In a microscope's arm the zoom lens stands in a ring, its weight on a collar, and one hand screw at the front keeps it from turning. From the lens axis, the anodised lens barrel's surface is at 25 mm and the ring's outside at 32 mm; the ring is 11 mm high, with an M5 thread through its wall at mid-height, and its bore is greased. A push of 12 N on the edge of the screen above twists the lens with 1.7 N m. Fingers must tighten and free it without tools. Indoor use, 3,000 a year.

The thread runs through 7 mm of ring, so I make the shank 9 mm long: with its tip on the barrel, the head stays 2 mm clear of the ring and all the force goes into the lens. The last 1.5 mm is a relief, which lies outside the ring, so the whole wall has thread in it.

Finger and thumb manage perhaps 0.3 N m. That presses with 0.3 / (0.2 x 0.005) = 300 N, and friction on both sides of the 50 mm barrel, about 0.1 with the ring greased, resists 2 x 0.1 x 300 x 0.025 = 1.5 N m. That misses the 1.7 asked; only a dry ring, at 0.15, would give about 2.2. So the head must grow from the 7.5 mm drawn to 12 mm across: the same pinch then gives 0.3 x 12 / 7.5 = 0.48 N m, which presses with 480 N and holds 2.4 N m. The grip and the friction are estimates, so test the wider head too, with the ring greased.

The head is 7.5 mm across as drawn and 19 mm long, to be gripped well in front of the ring, and knurled. Free-cutting steel, from 13 mm bar for the wider head, turned in one go and nickel plated, suits a part that is handled daily.

The model, in CadQuery:

```python
"""Lens thumbscrew. Its tip is at z = 0, 25 mm from the lens axis, and z points outward."""

import cadquery as cq

COARSE = {2: 0.4, 3: 0.5, 4: 0.7, 5: 0.8, 6: 1, 8: 1.25}  # thread pitches
THUMB_D, THUMB_THREAD, THUMB_SHANK, THUMB_HEAD = 7.5, 5, 9, 19

thread = THUMB_THREAD
shank = THUMB_SHANK
d = THUMB_D
head = THUMB_HEAD

screw = (
    cq.Workplane("XY")
    .circle(thread / 2)
    .extrude(shank - 1.5)
    .faces("<Z")
    .chamfer(0.5)
)

groove = (
    cq.Workplane("XY", origin=(0, 0, shank - 1.5))
    .circle((thread - 1.4 * COARSE[thread]) / 2)
    .extrude(1.5)
)

thumb = (
    cq.Workplane("XY", origin=(0, 0, shank))
    .circle(d / 2)
    .extrude(head)
    .faces("<Z")
    .chamfer(0.4)
    .faces(">Z")
    .chamfer(0.6)
)

result = screw.union(groove).union(thumb)
```
